The exoskeleton's thigh may turn 8 degrees each way about a steel stub, and one spring must bring it back. Your part turns the stub's angle into spring travel.

Datum: stub axis; z = 0 at the underside of the stub's lip. From the lip down to z = -11 the stub is a 20.96 mm square with 4.5 mm corners. A thrust bush lies at z = -13, and the leg's load, up to 1,220 N, passes from lip to bush through your part.

The spring lies crosswise, 30 mm behind the axis at z = -10.5. It is 15 mm across, 36 long as fitted, with 326 N preload and 46 N/mm. Its cage leaves a space from z = -13.2 to -7.8; above that, a 32 mm opening round the axis. Two fixed posts end the turn: their rear faces lie 5 mm behind the axis, 17 to 25 mm to each side, and take up to 1.1 kN. 100 a year, dry.

Two prongs, 36 mm apart, straddle the spring, so either way of turning lifts one end of it. At 8 degrees the spring is 4.2 mm shorter and pushes 520 N. This acts 12 mm out from the throat on a prong 6 mm wide and 5 thick: 6.2 Nm, or about 200 MPa. Milled 42CrMo4 at 30 HRC carries that with room for fatigue.

The 5 mm plate leaves 0.2 mm to the cage above and below. Around the stub it rises into a 31 mm hub, 13 mm high overall, which fills the space between lip and bush and carries the leg's load.

The square hole has 4.5 mm corners, which an end mill cuts directly. Behind the posts I slope the fork's shoulders by 8 degrees, so that at the end of the turn they land flat and not on an edge.

CAD program (build123d, mm):

```python
"""Centring fork. Sits on the stub's square. Either way that the thigh turns, one prong lifts the preloaded spring off its seat in the cage;
at the ends of the turn its shoulders land flat on the cage's posts.
The underside of the stub's lip, z = 0 in the brief, is at z = -54 here; +x points backward."""

import math
from build123d import *

THIGH_TURN = 8


def polar(r, angle):
    """A point r from the origin, turned from +y toward +x."""
    return r * math.sin(math.radians(angle)), r * math.cos(math.radians(angle))


def swung(point, angle):
    """An (x, y) point, with what follows it, turned from +y toward +x."""
    s, c = polar(1, angle)
    return (point[0] * c + point[1] * s, point[1] * c - point[0] * s, *point[2:])


STUB_LIP = -52
SQUARE = (21, 21, 4.5)              # the hole for the stub's square: width, height, corner radius
FORK_TOP = -62
FORK_HUB = 31
CAGE_BACK = 40.5
CAGE_HALF = 25
CENTRING_L = 36
POST_HALF = 5
THRUST_Z = -67
X, Y, Z = Vector(1, 0, 0), Vector(0, 1, 0), Vector(0, 0, 1)
CUT = Mode.SUBTRACT


def outline(*corners):
    """A face through corners (x, y) or (x, y, radius)."""
    face = Face(Wire.make_polygon([c[:2] for c in corners]))
    for c in corners:
        if len(c) > 2:
            face = face.fillet_2d(c[2], [face.vertices().sort_by_distance((*c[:2], 0))[0]])
    return face if face.normal_at().Z > 0 else -face


def oblong(x0, x1, y0, y1, radius=0):
    return outline(*[(x, y, radius) if radius else (x, y) for x, y in ((x0, y0), (x1, y0), (x1, y1), (x0, y1))])


def centred(width, height, radius=0, at=(0, 0)):
    return oblong(at[0] - width / 2, at[0] + width / 2, at[1] - height / 2, at[1] + height / 2, radius)


def disc(d, at=(0, 0)):
    return Face(Wire.make_circle(d / 2, Plane((*at, 0))))


def slab(sketch, axis, a, b, mode=Mode.ADD, at=Location()):
    """Extrudes a sketch from a to b along "x" (drawn in y, z), "y" (in x, z) or "z"."""
    plane, way = {"x": (Plane.YZ, X), "y": (Plane.XZ, Y), "z": (Plane.XY, Z)}[axis]
    extrude(at * Pos(way * min(a, b)) * plane.location * sketch, abs(b - a), dir=heading(at, way), mode=mode)


def heading(frame, way):
    return (frame * Pos(way)).position - frame.position


shoulder = [swung((POST_HALF, y), THIGH_TURN) for y in (10, CAGE_HALF)]
half = [*shoulder, (CAGE_BACK - 3.5, shoulder[1][1], 2), (CAGE_BACK - 3.5, CENTRING_L / 2), (18, CENTRING_L / 2, 4.2)]
with BuildPart() as part:
    with BuildSketch(mode=Mode.PRIVATE) as shape:
        add(outline(*half, *[(x, -y, *r) for x, y, *r in half[::-1]]))
        Circle(FORK_HUB / 2)
        fillet([v for v in shape.vertices() if 0 < v.X < 10 and abs(v.Y) < 16], 2.1)
    slab(shape.sketch, "z", THRUST_Z, FORK_TOP)
    slab(disc(FORK_HUB), "z", FORK_TOP, STUB_LIP - 2)
    slab(centred(*SQUARE), "z", THRUST_Z, STUB_LIP, CUT)

result = part.part
```
